To keep an instrument tight in a cabinet door, one clamp goes on each side of its housing, fitted by hand from behind. That makes 40,000 clamps a year.

Distances run rearward from the door's front face. The door is 1 to 4 mm thick, and its cut-out edge stands about 0.8 outside the housing's side. That side is a 2 mm wall with two openings at mid-height: one 4.5 long and 6 high, centred at 31, the other 6.5 long and 4 high, centred at 57. The clamp must pull the housing rearward through them.

A 4 x 65 thread-forming screw, driven from the rear, presses on the door's back. The working load is 67 N. The housing ends at 102; keep the clamp in front of that. Air reaches 50 °C, and the load is permanent.

The screw pushes the clamp away from the door, and the clamp drags the housing with it. Two hooks enter the openings, slide rearward and catch 1.6 behind the wall. Their necks add up to 31 mm², so 67 N shears them at only 2.2 MPa. That low stress suits ABS V0 under a lasting load.

The screw runs 4.5 outside the housing's face, where its tip lands fully on the door. This offset tries to turn the clamp. The front hook and the rear end resist it some 27 mm apart, with about 14 N.

The body is a 9 x 9 bar, 34 long. The front 10 mm of its bore is tapered from 3.4 to 3.1 for the thread; behind that it clears the screw. On a 1 mm door the head still stands 5 mm behind the clamp.

The mould parts along the middle, across both hooks, and one slide forms the stepped bore.

The model, in build123d:

```python
"""Door clamp.

y counts rearward from the instrument's display face, which lies 14 in front of the door's front face;
x and z count from the screw's axis, and the housing is on the -x side.
"""

from build123d import *

WALL = 2
LEAST_DRAFT = 0.5
PLAY = 0.2
CLAMP_WINDOWS = [(45, 4.5, 6), (71, 6.5, 4)]  # y, length, height
CLAMP_W, CLAMP_FRONT, CLAMP_REAR, CLAMP_TOE, CLAMP_THREAD_L = 9, 41, 75, 1.6, 10
CLAMP_SCREW_D = 4
ON = (Align.CENTER, Align.CENTER, Align.MIN)
UNDER = (Align.CENTER, Align.CENTER, Align.MAX)


def facing(y):
    """The plane at depth y that looks at the user."""
    return Plane.XZ.offset(-y)


def between(u0, u1, v0, v1, mode=Mode.ADD):
    """A sketch rectangle by its four sides."""
    return Polygon((u0, v0), (u1, v0), (u1, v1), (u0, v1), align=None, mode=mode)


def clamp_bore():
    with BuildPart() as bore:
        with Locations(facing(CLAMP_FRONT + CLAMP_THREAD_L)):
            Cone(0.42 * CLAMP_SCREW_D, 0.39 * CLAMP_SCREW_D, CLAMP_THREAD_L, align=ON)
            Cone(CLAMP_SCREW_D / 2 + 0.5, CLAMP_SCREW_D / 2 + PLAY, CLAMP_REAR - CLAMP_FRONT - CLAMP_THREAD_L, align=UNDER)
    return bore.part


with BuildPart() as clamp:  # hooks rearward into the case's two side windows; its screw bears on the door's back
    with BuildSketch():
        between(-CLAMP_W / 2, CLAMP_W / 2, CLAMP_FRONT, CLAMP_REAR)
    extrude(amount=CLAMP_W / 2, both=True, taper=LEAST_DRAFT)
    chamfer(clamp.edges().filter_by(Axis.Y).group_by(Axis.X)[-2], 2.5)
    for y, length, height in CLAMP_WINDOWS:
        neck, gap = CLAMP_TOE + 1.5 * PLAY - length, WALL + PLAY / 2
        with BuildSketch(Pos(-CLAMP_W / 2, y + length / 2)):
            Polygon((1, neck), (1, 0), (-gap, 0), (-gap, CLAMP_TOE), (-gap - WALL, CLAMP_TOE), (-gap - WALL, neck), align=None)
        extrude(amount=height / 2 - PLAY, both=True)
    add(clamp_bore(), mode=Mode.SUBTRACT)

result = clamp.part
```
